Bottles stand near the bottom of a revolving plastic bowl, inside a globe drinks cart. Design the floor under them.

Levels are from the sphere's centre:
- The bowl's inside radius is 248 mm, give or take a millimetre.
- The bowl's bearing rises from the pole. It has a shoulder 19 mm across at 207.5 mm below the centre, and a neck 15.8 mm thick that goes 7 mm higher.
- Four bottles, each up to 80 mm across and 330 tall, weigh 70 N together. The lowest fitting inside the lid is 185 mm above the centre.
- Spilt drink must not reach the bearing, and the floor must wipe clean.
- 1,500 a year.

A round board, unbroken on top, keeps drink out of the bearing better than any cover over a hole. I rout it from 12 mm MDF, which takes a clean bevel, and varnish it.

It rests on the bearing's shoulder. A blind seat below, 16 mm across and 8 deep, takes the neck with 1 mm to spare above it, and leaves 4 mm of board over it. Both are glued. The top then lies 195.5 mm below the centre, with 380 mm of headroom for a 330 mm bottle.

The edge follows the bowl at a radius of 246.5 mm, so 1.5 mm is left for the shell's error and a bead of sealant, which also steadies the board at its rim. The bevel would end in a feather edge at the top, so the last 4 mm are upright. That widens the gap to about 8 mm at the top; the sealant fills it and is struck off level with the board, so that no gutter holds spilt drink and the floor wipes clean. The top is about 290 mm across; four bottles need 193.

The part in FreeCAD (millimetres):

```python
"""Bottle floor."""

import math
import FreeCAD as App
import Part
from FreeCAD import Vector

SPHERE_D = 500
SHEET = 4  # the shells are formed from this, so the pole is no thicker
WALL = SHEET / 2  # the mean of a formed wall, which thins toward the rim
FLOOR_T = 12
LAND = 4
BOND = 1.5
BUSH_L = 52
BUSH_PROUD = 0.5
NECK_D, NECK_L = 16, 7  # the bush's neck, in a blind seat under the floor
INSIDE_R = SPHERE_D / 2 - WALL
BEVEL_R = INSIDE_R - BOND
POLE = INSIDE_R + SHEET + BUSH_PROUD
FLOOR_DROP = POLE - BUSH_L + NECK_L - FLOOR_T


def inside(drop, sphere=INSIDE_R):
    """The radius inside the bowl, so far below the equator."""
    return math.sqrt(sphere**2 - drop**2)


def bevelled(drop, thickness):
    """A round board, top at z = 0, whose edge follows the bowl so far below the equator."""
    edge = inside(drop + LAND, BEVEL_R)
    middle = (LAND + thickness) / 2
    bottom = Vector(inside(drop + thickness, BEVEL_R), 0, -thickness)
    land = Vector(edge, 0, -LAND)
    bevel = Part.Arc(bottom, Vector(inside(drop + middle, BEVEL_R), 0, -middle), land)
    profile = Part.Wire([
        Part.makeLine(Vector(0, 0, -thickness), bottom),
        bevel.toShape(),
        Part.makeLine(land, Vector(edge, 0, 0)),
        Part.makeLine(Vector(edge, 0, 0), Vector(0, 0, 0)),
        Part.makeLine(Vector(0, 0, 0), Vector(0, 0, -thickness)),
    ])
    return Part.Face(profile).revolve(Vector(0, 0, 0), Vector(0, 0, 1), 360)


seat = Part.makeCylinder(NECK_D / 2, NECK_L + 1, Vector(0, 0, -FLOOR_T))
floor = bevelled(FLOOR_DROP, FLOOR_T).cut(seat)

result = floor
Part.show(result)
```
